- Closes the back of a small loudspeaker, so that its rear sound does not cancel the front. Datum: the speaker's axis and the back of its flange, z away from the cone.
- Loudspeaker: flange 40 × 40, basket 35.8 across (for a 37 cut-out), 18 deep; its tags reach 18.2 from the axis.
- Fixing: the speaker's own four 2.9 mm screws, 33 × 33 apart, with heads 5.5 across, driven from this side.
- Two thin wires leave at the far end through a rubber grommet, made for an 8 mm hole in a 1.5 mm panel.
- Room: 27 to each side of the axis, 60 high.
- The more air inside, the better the bass.
- 3 W, indoors. Quantity: 20,000 a year.

More air is wanted, but the screw heads limit the width. They reach in to 23.3 − 2.75 = 20.6 mm from the axis. A round box with an inside radius of 18.7 and a 1.5 mm wall ends at 20.2, so the heads clear it by 0.4 mm. Inside, it passes the tags by 0.4 mm.

The rest of the volume comes from height. At 46 mm the box holds about 47 cm³, less the speaker itself, and stays inside the room.

ABS is stiff enough for 3 W and moulds cheaply. The foot is a 42 mm square, 2 mm thick, which the four screws clamp on the flange, so the box needs no fixings of its own. The walls lean 0.6° to leave the mould. The end wall is 1.5 mm thick because the grommet asks for it, and its hole lies on the axis.

CAD program (CadQuery, mm):

```python
"""Speaker box. Closes the back of the loudspeaker; the same four screws hold both."""

import math
import cadquery as cq

FINE_DRAFT = 0.6
SMALL, MEDIUM, LARGE = 2.2, 2.9, 4.2
CLEAR = {SMALL: 2.6, MEDIUM: 3.3, LARGE: 4.7}
SPEAKER_PITCH = 33
BOX_R, BOX_H, BOX_FOOT = 18.7, 46, 2  # inside radius at the foot, height, thickness of the foot


def slope(degrees):
    return math.tan(math.radians(degrees))


GROMMET_HOLE = 8
GROMMET_T = 1.5

inside = [(BOX_R, 0), (BOX_R - BOX_H * slope(FINE_DRAFT), BOX_H - GROMMET_T), (GROMMET_HOLE / 2, BOX_H - GROMMET_T)]
outside = [(GROMMET_HOLE / 2, BOX_H), (inside[1][0] + GROMMET_T, BOX_H), (BOX_R + GROMMET_T, 0)]

cup = (
    cq.Workplane("XZ")
    .polyline(inside + outside)
    .close()
    .revolve(360, (0, 0), (0, 1))
)
cup = cup.faces("-Z").faces(">Z").edges(cq.selectors.RadiusNthSelector(-1)).fillet(2)
cup = cup.faces(">Z").edges(cq.selectors.RadiusNthSelector(-1)).fillet(3.5)

foot = (
    cq.Workplane("XY")
    .rect(2 * BOX_R + 4.6, 2 * BOX_R + 4.6)
    .extrude(BOX_FOOT)
    .edges("|Z")
    .fillet(4.5)
    .faces(">Z")
    .workplane(origin=(0, 0, 0))
    .circle(BOX_R)
    .cutThruAll()
    .faces(">Z")
    .workplane(origin=(0, 0, 0))
    .rarray(SPEAKER_PITCH, SPEAKER_PITCH, 2, 2)
    .circle(CLEAR[MEDIUM] / 2)
    .cutThruAll()
)

result = foot.union(cup)
```
